- Job: hold the outer ring of a motor's front ball bearing in its seat against thrust.
- Bearing: 35 mm outside; the outer ring's face runs in to 28.6 mm. Its rear face is the datum and stands 0.2 mm proud of the flange around it.
- Flange: three 2.4 mm through holes at 20.3 mm radius, at 90°, 210° and 330°. They can be reached only from the front, where a screw head seats 18 mm ahead of the datum. Two 2 mm slotted spring pins at the same radius, at 30° and 150°, serve as dowels and end 1.98 mm behind the datum.
- The rotor, 29.4 mm across, is already behind the part when it is fitted, and the part has to be held from outside it.
- The stator's winding guards begin 3.6 mm behind the datum.
- Thrust: 100 N. Quantity: 10,000 a year.

This is a flat ring, so it is stamped from S355 sheet, then drilled and tapped.

The 31 mm bore leaves the plate resting on the outer ring alone, about 1.5 mm wide inside the ring's chamfer. Because the bearing stands 0.2 mm proud, the screws clamp the bearing before the plate can touch the flange.

The screws come from the front, so the plate itself has to be the nut: three M2 threads, tapped through. At 2.28 mm thick, a 20 mm screw engages 2 mm, or five turns, and does not reach the windings. Thrust adds only 33 N a screw.

Two 2.1 mm holes slip over solid dowels and line the threads up with screws that nobody can see from behind. On spring pins they can jam: a 2 mm one is 2.3 to 2.4 mm across when free, and its standing end opens again toward that, up to 0.3 mm more than the hole. Holes of 2.5 mm would clear it, but round a pin that stays at 2 mm they let a thread stray 0.43 mm, and a screw has only 0.2 mm of room to follow. The flange still has the spring pins; before the plate is made, its designer must change them for solid 2 x 6 mm dowels, m6 in holes reamed to H7 and set in retaining compound. The plate's holes are drawn for these, and their play lets a thread stray less than 0.1 mm. The outside is 47 mm, almost 9 mm past the rotor all round, which gives fingers or a fork something to hold while the first screw starts.

CAD program (build123d, mm):

```python
"""Bearing retainer 60."""

import math
from collections import namedtuple
from functools import cache
from build123d import *

Bearing = namedtuple("Bearing", "name bore outer width grams")
Seal = namedtuple("Seal", "shaft outer width case grams")
Circlip = namedtuple("Circlip", "shaft thick groove slot band lug")  # DIN 471
Pin = namedtuple("Pin", "d length r", defaults=[0])  # ISO 8752, but Frame60's dowels are to become solid, m6; r: a dowel's distance from the axis
Wave = namedtuple("Wave", "outer inner thick high free newtons")
Key = namedtuple("Key", "width high length seat back angle")  # DIN 6885; back: from the shaft's end; angle: as the rotor stands
Socket = namedtuple("Socket", "name flange thick pitch screw shell high barrel deep pin pin_pitch grams")  # MIL-DTL-5015 box mount
Hood = namedtuple("Hood", "at high foot top front rear wall corner")  # foot, top: half widths; front, rear: the foot's ends from the socket's axis
Lug = namedtuple("Lug", "name ring thick reach barrel high")
Holes = namedtuple("Holes", "kind points along d depth")  # kind: drill, flat, sink, tap (blind) or tap through
PITCH = {2: 0.4, 2.5: 0.45, 3: 0.5, 4: 0.7, 5: 0.8, 6: 1, 8: 1.25, 16: 2}
CLEAR = {2: 2.4, 2.5: 2.9, 3: 3.4, 4: 4.5, 5: 5.5, 6: 6.6, 8: 9}
FRONT = (0, 0, -1)
STOCK, GRAVITY_STOCK = 0.5, 1.2  # on machined faces of pressure and gravity die castings
SUNK = 0.2
PIN_PLAY = 0.1  # on the diameter, round a solid dowel; a spring pin's standing end can open further
NIP = 0.2  # the front bearing stands this far out of its hub, so that the retainer clamps it
GASKET_FITTED = 0.8
SHIM = 0.2  # steel, between a wave washer and the aluminium
SLOTS = 12
SHEET, LINER = 0.5, 0.18
CUFF = 2.5  # a liner stands this far out of the stack, and its lips this far up the coils: the creepage from wire to iron
SLOT_TURN = math.pi / SLOTS  # from a tooth's middle to a slot's
BOX_LUG, CAP_LUG = Lug("Earth lug M4", 8, 0.8, 6.4, 4.2, 6), Lug("Narrow earth lug M4", 7.2, 0.8, 5.4, 2.4, 4.5)
BOSS_RECESS = 3
COVER_LONG = 46
CAP_BAY = 7.3
CAP_EARTH_X = 4.9
SOCKET_32 = Socket("MS3102A-32-17P, 4 pins, 500 V 80 A", 57.2, 4, 44.45, 4, 50.8, 21.5, 47.6, 10, 5.7, 17, 110)
SOCKET_20 = Socket("MS3102A-20-4P, 4 pins, 500 V 23 A", 38.1, 3, 29.4, 3, 31.75, 16.5, 28.6, 8, 2.4, 9, 36)


class Frame:
    """A frame's sizes, and what follows from them. Names that end in _at or _end, but for stands_at, are z values in the motor,
    from the flange's face to the rear. The retainer's own z = 0 is its face on the bearing.

    
    plate, neck: the flange's thickness at its corners, and where the housing begins
    ear, ear_edge, channel: half a flat's width, the radius at its edges, and the radius in the corner channel
    dish: the seal carrier's face as (radius, z); centre: thread and depth in the shaft's end
    retainer: bore, outside and thickness; windows: pitch radius and diameter; tongue: width and depth
    stator_grip, core_grip, ring_grip: interference on the diameter; the stator's is 1.2 per mille or more, which lasts to a housing at 125 C
    lane: what two coils leave free down their slot for the winding needle; edge: the radius that the wire is pulled round
    turns, strand: a coil's turns and its bare wire; parallel: a phase's four coils lie in parallel, else in series
    gap_r, shoe, root: radii of the stator's bore, the slots' tops and their floors; mouth: a slot's opening
    collar, seat, rear_shoulder: the shaft's diameters before, under and behind the rotor's sheets
    rated, peak: N m; radial: the load across the shaft, N."""

    box = cap_at = None
    parallel = False
    eyes = side_grooves = top_grooves = ()
    boss_d, boss_high = 80, 3  # the rear shield's pilot for the cover

    def __init__(self):
        self.half, self.bore_r = self.side / 2, self.stator_d / 2
        self.carrier_r = self.pilot / 2 - 1.5
        self.lip_r = self.retainer[0] / 2
        self.flange_stock = GRAVITY_STOCK if self.box else STOCK
        self.hub_end = self.bearing_at + self.front.width
        self.hub_face = self.hub_end - NIP
        self.stack_end = self.stack_at + self.stack
        self.pin_at = self.stack_end - 4  # its tip clocks and keys the stator, in a notch that runs the whole stack
        self.insulator = CUFF + self.edge
        self.sheets = round(self.stack / SHEET)
        self.magnet_r = self.gap_r - self.air_gap
        self.core_r = self.magnet_r - self.magnet
        self.boss_z = self.shield_end + self.boss_high
        self.seat_floor = self.boss_z - BOSS_RECESS - self.wall
        self.rear_at = self.seat_floor - SHIM - self.wave.high - self.rear.width
        self.cover_bore_r = self.boss_d / 2
        self.cover_at = self.shield_end + (GASKET_FITTED if self.box else 0)
        self.end = self.cover_at + COVER_LONG if self.box else self.end
        self.lug = BOX_LUG if self.box else CAP_LUG
        self.earth_point = (self.socket.pin_pitch / 2, self.half, self.earth_at) if self.box else (CAP_EARTH_X, self.half, self.cap_at + CAP_BAY)

    def beside(self, x, gap):
        """At this distance along a tooth, how far it is from its middle to a gap down the middle of the slot."""
        return x * math.tan(SLOT_TURN) - gap / 2 / math.cos(SLOT_TURN)

    def build(self, x):
        """A coil's thickness at this distance along its tooth."""
        return self.beside(x, self.lane) - self.tooth / 2 - LINER

    def head_z(self, x):
        """The coils' rear faces."""
        return self.stack_end + self.insulator + self.build(x)

    def screw_points(self, z, turn=1):
        """The frame's four screws, one beside each corner; turn = -1 gives the other side of each corner."""
        return circle_of(self.screw_circle / 2, [turn * self.screw_angle + 90 * k for k in range(4)], z)


class Frame180(Frame):
    stands_at, yaw = (0, 0), 0
    side, corner, plate, neck = 180, 18, 20, 20
    pilot, pilot_high, bolt_circle, bolt_hole = 114.3, 3.2, 200, 13.5  # the standard 180 mm servo flange
    screw, screw_circle, screw_angle, screw_pocket, screw_long, rear_screw_long = 8, 186, 33.5, 15, 25, 20
    ear, ear_edge, channel = 59, 4, 13
    groove_w, side_grooves = 5, ((-48.5, 12), (-38.5, 9), (-28.5, 6), (-18.5, 3.5), (18.5, 3.5), (28.5, 6), (38.5, 7))  # height, depth
    housing_end, shield_end = 222, 228
    shaft_d, shaft_out, shoulder, centre = 42, 110, 5, (16, 32)
    key = Key(12, 8, 90, 5, 5, 325)
    dish = ((36, -3.2), (38, -1.2), (45, -1.2), (46, -2.2), (49.5, -2.2), (50, -3.2))
    seal, seal_at = Seal(45, 65, 8, "red-brown", 30), -2.7
    box, socket, box_screw_long = Hood(191.5, 34.2, 32, 29, 41.5, 29.5, 3, 3), SOCKET_32, 45
    eyes = ((49, 97), (-49, 117))
    front, rear = Bearing("6209", 45, 85, 19, 410), Bearing("6206", 30, 62, 16, 200)
    bearing_at, carrier_back, wall, spigot, cord, ribs, rib_w = 10, 2, 5, 6, 2, 8, 4
    clip, wave = Circlip(45, 1.75, 42.5, 1.85, 4.7, 6.7), Wave(61.6, 52.3, 0.7, 2.8, 5.5, 120)
    retainer, retainer_r, retainer_screw, retainer_long, retainer_angles = (78, 130, 6.35), 56, 5, 16, (0, 90, 180, 270)
    dowel, dowel_angles = Pin(3, 12, 47), (45, 225)
    stator_d, gap_r, stack_at, stack, tooth, shoe, root, mouth = 166, 50, 58, 110, 13, 53, 73, 3.7
    lane, edge, guard, wire = 3.4, 1.5, 2.5, 3.4
    air_gap, band, magnet, ring, windows = 1, 0.4, 5, 4, (34, 10)
    collar, seat, rear_shoulder, tongue = 54, 48, 38, (8, 2.5)
    wire_hole, earth_at = (197, 22), 174
    stator_grip, pin, core_grip, ring_grip = 0.2, Pin(4, 8), 0.05, 0.09
    turns, strand, parallel, grade, coil_grams, magnet_grams = 98, 1.06, True, "N38SH", 222, 50
    rated, peak, rpm, amps, radial, kg = 27, 67, 1500, 16, 1600, 25.5


class Frame130(Frame):
    stands_at, yaw = (204.5, 101), -2.4
    side, corner, plate, neck = 130, 14, 12, 20
    pilot, pilot_high, bolt_circle, bolt_hole = 110, 5, 145, 9  # the standard 130 mm servo flange
    screw, screw_circle, screw_angle, screw_pocket, screw_long, rear_screw_long = 6, 136, 33.5, 11.5, 25, 20
    ear, ear_edge, channel = 43.5, 4, 9
    groove_w, side_grooves = 3, ((-33.5, 6), (-28, 5), (-22.5, 4), (22.5, 4), (28, 5), (33.5, 3))  # height, depth
    top_grooves = ((-33.5, 2.5), (-28, 2.5), (28, 2.5), (33.5, 2.5))
    housing_end, shield_end = 115, 123
    shaft_d, shaft_out, shoulder, centre = 22, 55, 7, (6, 22)
    key = Key(6, 6, 40, 3.5, 0, 340)
    dish = ((27, -5), (28, -4.2), (31, -4.2), (32, -3.4), (39, -3.4), (39.5, -4.2), (48.5, -4.2), (49, -5))
    seal, seal_at = Seal(25, 47, 7, "steel", 22), -5
    box, socket, box_screw_long = Hood(90.5, 24.5, 19.7, 19.2, 20.5, 20.5, 2.2, 2.5), SOCKET_20, 35
    front, rear = Bearing("6305", 25, 62, 17, 230), Bearing("6204", 20, 47, 14, 106)
    bearing_at, carrier_back, wall, spigot, cord, ribs, rib_w = 8, 0, 4, 5, 1.5, 8, 3.5
    clip, wave = Circlip(25, 1.2, 23.9, 1.3, 3, 4.4), Wave(46.6, 39.2, 0.6, 2.2, 3.9, 90)
    retainer, retainer_r, retainer_screw, retainer_long, retainer_angles = (56, 100, 4.76), 43, 4, 12, (0, 90, 180, 270)
    dowel, dowel_angles = Pin(3, 12, 34.3), (45, 225)
    stator_d, gap_r, stack_at, stack, tooth, shoe, root, mouth = 120, 38, 43.5, 45, 9.6, 40.2, 52.6, 3.2
    lane, edge, guard, wire = 2.9, 1, 2, 2.2
    air_gap, band, magnet, ring, windows = 0.8, 0.3, 4, 3, (23, 9)
    collar, seat, rear_shoulder, tongue = 34, 28, 26, (6, 2)
    wire_hole, earth_at = (101, 9), 91.5
    stator_grip, pin, core_grip, ring_grip = 0.15, Pin(3, 6), 0.03, 0.06
    turns, strand, grade, coil_grams, magnet_grams = 49, 1, "N38SH", 49, 12.5
    rated, peak, rpm, amps, radial, kg = 6, 18, 2500, 6, 490, 7.4


class Frame80(Frame):
    stands_at, yaw = (355.5, -65), -5.5
    side, corner, plate, neck = 80, 6, 8, 12
    pilot, pilot_high, bolt_circle, bolt_hole = 70, 3, 90, 6  # the standard 80 mm servo flange
    screw, screw_circle, screw_angle, screw_pocket, screw_long, rear_screw_long = 4, 83.5, 58, 8, 16, 12
    ear, ear_edge, channel = 26, 2, 6.5
    housing_end, shield_end, end, cap_at, cover_screw_long = 108, 113, 140, 88.5, 30
    shaft_d, shaft_out, shoulder, centre = 19, 35, 5, None
    key = Key(6, 6, 25, 3.5, 0, 130)
    dish = ((16, -0.6), (16.6, 0), (24, 0), (25.2, -0.6), (30.8, -0.6), (32, -3))
    seal, seal_at = Seal(20, 28, 4, "red-brown", 2.5), -0.6
    front, rear = Bearing("6204", 20, 47, 14, 106), Bearing("6202", 15, 35, 11, 45)
    bearing_at, carrier_back, wall, spigot, cord, ribs, rib_w = 7, 2, 3, 4, 1, 6, 5
    clip, wave = Circlip(20, 1.2, 19, 1.3, 2.6, 4), Wave(34.6, 29, 0.4, 1.7, 3.8, 60)
    retainer, retainer_r, retainer_screw, retainer_long, retainer_angles = (42, 63, 2.66), 28, 2.5, 25, (90, 210, 330)
    dowel, dowel_angles, boss_d = Pin(2, 6, 27), (30, 150), 71
    stator_d, gap_r, stack_at, stack, tooth, shoe, root, mouth = 74, 22, 35, 51, 5.6, 23.4, 32.6, 2.2
    lane, edge, guard, wire = 1.9, 0.7, 1.5, 1.4
    air_gap, band, magnet, ring, windows = 0.6, 0.2, 3, 2.5, None
    collar, seat, rear_shoulder, tongue = 26, 21, 19, (4, 1.5)
    stator_grip, pin, core_grip, ring_grip = 0.09, Pin(2, 4), 0.025, 0.045
    turns, strand, grade, coil_grams, magnet_grams = 55, 0.65, "N45SH", 22.5, 6
    rated, peak, rpm, amps, radial, kg = 2.39, 7.1, 3000, 3, 390, 3.0


class Frame60(Frame):
    stands_at, yaw = (151.5, -150.5), -5.1
    side, corner, plate, neck = 60, 4, 7.5, 11
    pilot, pilot_high, bolt_circle, bolt_hole = 50, 3, 70, 5.5  # the standard 60 mm servo flange
    screw, screw_circle, screw_angle, screw_pocket, screw_long, rear_screw_long = 3, 63, 58, 6.4, 14, 10
    ear, ear_edge, channel = 20, 1.5, 4.75
    housing_end, shield_end, end, cap_at, cover_screw_long = 93, 97, 129, 78.5, 35
    shaft_d, shaft_out, shoulder, centre = 14, 30, 5, (5, 12)
    key = Key(5, 5, 20, 3, 2, 220)
    dish = ((16.4, -1), (17.6, 0), (22.4, 0), (22.7, -3))
    seal, seal_at = Seal(15, 24, 5, "black", 2.5), -1
    front, rear = Bearing("6202", 15, 35, 11, 45), Bearing("6001", 12, 28, 8, 22)
    bearing_at, carrier_back, wall, spigot, cord, ribs, rib_w = 7, 2, 2.5, 4, 1, 6, 5.4
    clip, wave = Circlip(15, 1, 14.3, 1.1, 2.2, 3.6), Wave(27.6, 23, 0.3, 1.4, 3.4, 40)
    retainer, retainer_r, retainer_screw, retainer_long, retainer_angles = (31, 47, 2.28), 20.3, 2, 20, (90, 210, 330)
    dowel, dowel_angles, boss_d, boss_high = Pin(2, 6, 20.3), (30, 150), 52, 4
    stator_d, gap_r, stack_at, stack, tooth, shoe, root, mouth = 54, 15, 29, 49, 3.6, 16.2, 24.1, 1.9
    lane, edge, guard, wire = 1.6, 0.6, 1.1, 1.4
    air_gap, band, magnet, ring, windows = 0.5, 0.2, 2.5, 2, None
    collar, seat, rear_shoulder, tongue = 20, 17, 16, (4, 1.2)
    stator_grip, pin, core_grip, ring_grip = 0.08, Pin(2, 4), 0.02, 0.04
    turns, strand, grade, coil_grams, magnet_grams = 50, 0.53, "N45SH", 12.5, 3.2
    rated, peak, rpm, amps, radial, kg = 1.27, 3.9, 3000, 2.8, 245, 1.6


def polar(r, angle):
    return r * math.cos(math.radians(angle)), r * math.sin(math.radians(angle))


def circle_of(r, angles, z):
    return [(*polar(r, angle), z) for angle in angles]


F180, F130, F80, F60 = FRAMES = Frame180(), Frame130(), Frame80(), Frame60()


def half_section(points):
    """A closed (radius, z) outline, to revolve about z."""
    with BuildSketch(Plane.XZ) as section:
        Polygon(*points, align=None)
    return section.sketch


def core_drill(thread):
    return round(thread - PITCH[thread] + 0.001, 1 if thread > 3 else 2)


def drilled_depth(holes):
    """How deep the drill's full diameter goes."""
    return holes.depth + 2 * PITCH[holes.d] if holes.kind == "tap" else holes.depth


def drilled(*groups):
    """The rooms that drills, countersinks and taps leave. Threads are plain."""
    rooms = []
    for holes in groups:
        r, deep = holes.d / 2, drilled_depth(holes)
        outline = [(r, 0), (r, deep), (0, deep)]
        if holes.kind == "sink":
            outline = [(r, 0), (0, r)]
        elif holes.kind == "drill":
            outline[-1] = (0, deep + 0.6 * r)
        elif holes.kind == "tap":
            core = core_drill(holes.d) / 2
            outline = [(r, 0), (r, holes.depth), (core, holes.depth), (core, deep), (0, deep + 0.6 * core)]
        room = Solid.revolve(half_section([(0, -1), (r, -1), *outline]).face(), 360, Axis.Z)
        rooms += [Plane(point, z_dir=holes.along) * room for point in holes.points]
    return rooms


def retainer_holes(f):
    """For the dowels, and for the screws."""
    thick = f.retainer[2]
    dowels, points = Holes("drill", circle_of(f.dowel.r, f.dowel_angles, thick), FRONT, f.dowel.d + PIN_PLAY, thick), circle_of(f.retainer_r, f.retainer_angles, thick)
    if f.box:
        return [dowels, Holes("drill", points, FRONT, CLEAR[f.retainer_screw], thick), Holes("sink", points, FRONT, 2.24 * f.retainer_screw + 2 * SUNK, 0)]
    return [dowels, Holes("tap through", points, FRONT, f.retainer_screw, thick)]


@cache
def make_bearing_retainer(f):
    inner, outer, thick = f.retainer
    with BuildPart() as retainer:
        with BuildSketch():
            Circle(outer / 2)
            Circle(inner / 2, mode=Mode.SUBTRACT)
        extrude(amount=thick)
        add(drilled(*retainer_holes(f)), mode=Mode.SUBTRACT)
    return retainer.part


result = make_bearing_retainer(F60)
```
